This is the thigh of a small robot: it joins a hip servo and a knee servo, and shields them in front. Distances are back and down from the hip axis. The knee axis is at (23, 56.5). Both cases are 20 mm wide and 40.4 mm between end faces. The hip's hangs straight down to 31 mm; the knee's rises forward, 60° from vertical. Each end face has M2 threads: the hip's at (±7, 21.5) and (0, 28.5), the knee's at (7.9, 39.7), (0.9, 51.8) and (−1.7, 42.3). Horns 20 mm across turn on both axes, and brackets 49 mm apart inside swing past the end faces. Two 2.5 mm leads run down the back, just inside one end face's line, and need tying. Either joint can stall at 1.47 N m, and any looseness shows at the foot. Make 600 a year, for left and right legs.

The two cases are stiff blocks already, so the thigh needs only a channel to tie them together: 1.5 mm aluminium, laser cut, with a front face 38 mm high and two sides bent back. It is 43.8 mm wide outside, which leaves 2.6 mm to the swinging brackets on each side.

Play is the main risk. Each side therefore holds each servo by two countersunk screws, whose cones centre themselves; the holes are drilled and countersunk in a jig after bending. The two screws are 9.9 mm apart, so half of a stalled joint's torque puts 735 / 9.9 = 74 N on each. Inside, the face is 1 mm clear of the hip servo.

A lug behind each side has a slot for a cable tie, which holds the two leads. Having a lug on both sides makes one part fit either leg.

The model, in OpenSCAD:

```openscad
// Knee guard. The thigh's frame. The origin lies on the hip pitch axis.

$fn = 96;
eps = 0.01;

SHEET = 1.5;  // frame; every inside bend radius is one thickness
M2_CLEAR = 2.4;
COUNTERSINK = 4.8;
SUNK_HOLE = 2.8;
TIE_SLOT = [2.5, 3.5];
TIE_BRIDGE = 2.5;
TIE_OFFSET = (TIE_BRIDGE + TIE_SLOT.x) / 2;  // from a bridge's middle to its slot's
SERVO_HEIGHT = 40.4;
SEAT = SERVO_HEIGHT + 0.4;  // inside a bent bracket: room for the coat and for the brake's scatter; the screws draw its walls in
DISC_CIRCLE = 14;
FIX_CENTRE = 21.5;
FIX_END = [FIX_CENTRE + DISC_CIRCLE / 2, 0];
FIX_LEFT = [FIX_CENTRE, DISC_CIRCLE / 2];
CASE_SCREWS = [for (x = [-6.5, FIX_END.x], y = [-7, 7]) [x, y]];
KNEE_BACK = 23;
KNEE_DOWN = 56.5;
KNEE_SERVO_TILT = 60;
GUARD_FRONT = 11;  // inside of the face, from the hip axis
GUARD_REAR = 12;  // the sides' rear edges, from the hip axis
GUARD_TOP = 17.5;
GUARD_BOTTOM = 55.5;
GUARD_HEEL = 46.5;
GUARD_LUG = 5;  // behind each side, for the tie of the knee's and the ankle's feed
GUARD_LUG_HEIGHT = 10;
THIGH_TIE = [GUARD_REAR + GUARD_LUG - TIE_BRIDGE / 2, -GUARD_TOP - GUARD_LUG_HEIGHT / 2];

// A point of the knee servo's face, as [back, up] from the hip axis.
function on_thigh(point) =
    let (along = [-sin(KNEE_SERVO_TILT), cos(KNEE_SERVO_TILT)])
    [KNEE_BACK, -KNEE_DOWN] + along * point.x + [along.y, -along.x] * point.y;

GUARD_SCREWS = [[FIX_LEFT.y, -FIX_LEFT.x], [0, -FIX_END.x], on_thigh(FIX_LEFT), on_thigh(FIX_END)];
GUARD_NEAR_BEND = on_thigh(CASE_SCREWS[2]);

flat = SEAT - 2 * SHEET;
lug = GUARD_REAR + GUARD_LUG;
lug_foot = -GUARD_TOP - GUARD_LUG_HEIGHT;

// From the outside of a wall, along +z. They are drilled in a jig after bending, and their cones locate the piece without play.
module countersink() {
    rotate_extrude()
        polygon([
            [0, -eps],
            [COUNTERSINK / 2 + eps, -eps],
            [SUNK_HOLE / 2, (COUNTERSINK - SUNK_HOLE) / 2],
            [SUNK_HOLE / 2, SHEET + eps],
            [0, SHEET + eps]
        ]);
}

module tie_slot() {
    offset(r = 0.5)
        square(TIE_SLOT - [1, 1], center = true);
}

// Rounds the outer and the inner corners.
module fillet(r) {
    offset(r = r) offset(delta = -r)
        offset(r = -r) offset(delta = r)
            children();
}

// The bent sheet from above, closed behind the sides' rear edges.
module channel() {
    module core() {
        translate([-flat / 2, SHEET - GUARD_FRONT])
            square([flat, GUARD_FRONT + lug]);
    }
    difference() {
        offset(r = 2 * SHEET) core();
        offset(r = SHEET) core();
    }
}

// The guard from the side, as [back, up]. It runs on ahead of the face.
module side() {
    heel = [GUARD_REAR, -GUARD_HEEL];
    foot = [SHEET - GUARD_FRONT, -GUARD_BOTTOM];
    ahead = 2 * foot - heel;
    difference() {
        intersection() {
            fillet(2)
                polygon([
                    [ahead.x, -GUARD_TOP],
                    [lug, -GUARD_TOP],
                    [lug, lug_foot],
                    [GUARD_REAR, lug_foot - GUARD_LUG],
                    heel,
                    ahead
                ]);
            translate([ahead.x, -GUARD_BOTTOM])
                square([lug - ahead.x + 1, GUARD_BOTTOM]);
        }
        translate(GUARD_NEAR_BEND)
            circle(d = M2_CLEAR);
        translate([THIGH_TIE.x - TIE_OFFSET, THIGH_TIE.y])
            tie_slot();
    }
}

difference() {
    intersection() {
        translate([0, 0, -GUARD_BOTTOM - 1])
            linear_extrude(GUARD_BOTTOM)
                channel();
        rotate([90, 0, 90])
            linear_extrude(SEAT + 4 * SHEET, center = true)
                side();
    }
    for (way = [1, -1], p = GUARD_SCREWS)
        translate([way * (SEAT / 2 + SHEET), p.x, p.y])
            rotate([0, -way * 90, 0])
                countersink();
}
```
